A walking robot for schools carries its controller on one deck and its battery holder on another, and one pattern must serve both. From the deck's centre (x along the robot, y across), the M4 fixings into the frame lie at y = ±48 mm, with x = 0 in one place and x = 16 mm in the other; the 56 x 85 mm controller has 4 mm push rivets at (-34.5, -42.5), (14.5, -42.5) and (-34.5, 15.5), and the 58 x 90 mm battery holder has them at (0, ±14.5). Pupils add parts with M4 screws on an 8 mm grid and pass thin leads through, a thumb may press on the free edge with 20 N, 44 mm from the centre, and 20,000 decks are made each year.

Two places with different hole patterns would mean two moulds, or one flat sheet that carries both patterns. I cut it by laser from 3 mm clear acrylic, which needs no tool.

The battery holder is 90 mm wide, and a row of screw holes must lie outside it at 48 mm, so the deck is 104 mm wide; it is 88 mm long, with 12 mm corners. Holes of 4.3 mm run round the rim at 8 mm pitch, with five more inside one edge. The rivets get 4.1 mm holes, and leads a 16 x 5 mm slot.

The row through the centre is weakest, with 82 mm of material left: 20 x 44 / (82 x 3² / 6) = 7 MPa.

The price of so many holes is thin webs: 1.85 mm to the edge and 1.3 mm between one rivet hole and its neighbour. Overtightened screws could crack them.

CAD program (FreeCAD, mm):

```python
"""Deck."""

import FreeCAD as App
import Part
from FreeCAD import Vector

NEAR, FAR = -1, 1
FRONT, REAR = -1, 1
SIDES = (NEAR, FAR)
GRID = 8
DECK_L, DECK_W, DECK_T, DECK_R, DECK_MARGIN = 88, 104, 3, 12, 4
DECK_HOLE, RIVET_HOLE = 4.3, 4.1
DECK_X, DECK_Y = {FRONT: -56, REAR: 48}, -8
DECK_SLOT_L, DECK_SLOT_W, DECK_SLOT_Y = 16, 5, 40  # for leads
CELL_PITCH = 14.5
HOLDER_RIVETS = [(0, s * CELL_PITCH) for s in SIDES]
MAIN_AT = (-94, -54)
MAIN_HOLES = [(3.5, 3.5), (52.5, 3.5), (3.5, 61.5)]  # three of the Raspberry Pi's 58 x 49 pattern


def deck_holes():
    """By diameter: screw holes round the rim and inside one edge, and the rivet holes of the main board and of the holder."""
    x, y = DECK_L / 2 - DECK_MARGIN, DECK_W / 2 - DECK_MARGIN
    run = [k * GRID for k in range(-4, 5)]
    rim = [(s * x, v) for s in SIDES for v in run] + [(u, s * y) for s in SIDES for u in run]
    inner = [(x - GRID, k * GRID) for k in (-5, -4, 0, 4, 5)]
    board = [(MAIN_AT[0] + u - DECK_X[FRONT], MAIN_AT[1] + v - DECK_Y) for u, v in MAIN_HOLES]
    return {DECK_HOLE: rim + inner, RIVET_HOLE: board + HOLDER_RIVETS}


def slot(length, width, y, height):
    """A slot along x, centred on (0, y), with its overall length."""
    r = width / 2
    c = length / 2 - r
    a, b = Vector(-c, y + r, 0), Vector(c, y + r, 0)
    d, e = Vector(c, y - r, 0), Vector(-c, y - r, 0)
    wire = Part.Wire([
        Part.LineSegment(a, b).toShape(),
        Part.Arc(b, Vector(c + r, y, 0), d).toShape(),
        Part.LineSegment(d, e).toShape(),
        Part.Arc(e, Vector(-c - r, y, 0), a).toShape(),
    ])
    return Part.Face(wire).extrude(Vector(0, 0, height))


deck = Part.makeBox(DECK_L, DECK_W, DECK_T, Vector(-DECK_L / 2, -DECK_W / 2, 0))
deck = deck.makeFillet(DECK_R, [e for e in deck.Edges if e.BoundBox.ZLength > DECK_T / 2])
holes = [
    Part.makeCylinder(size / 2, DECK_T, Vector(x, y, 0))
    for size, places in deck_holes().items()
    for x, y in places
]
deck = deck.cut(holes + [slot(DECK_SLOT_L, DECK_SLOT_W, DECK_SLOT_Y, DECK_T)])

result = deck
Part.show(result)
```
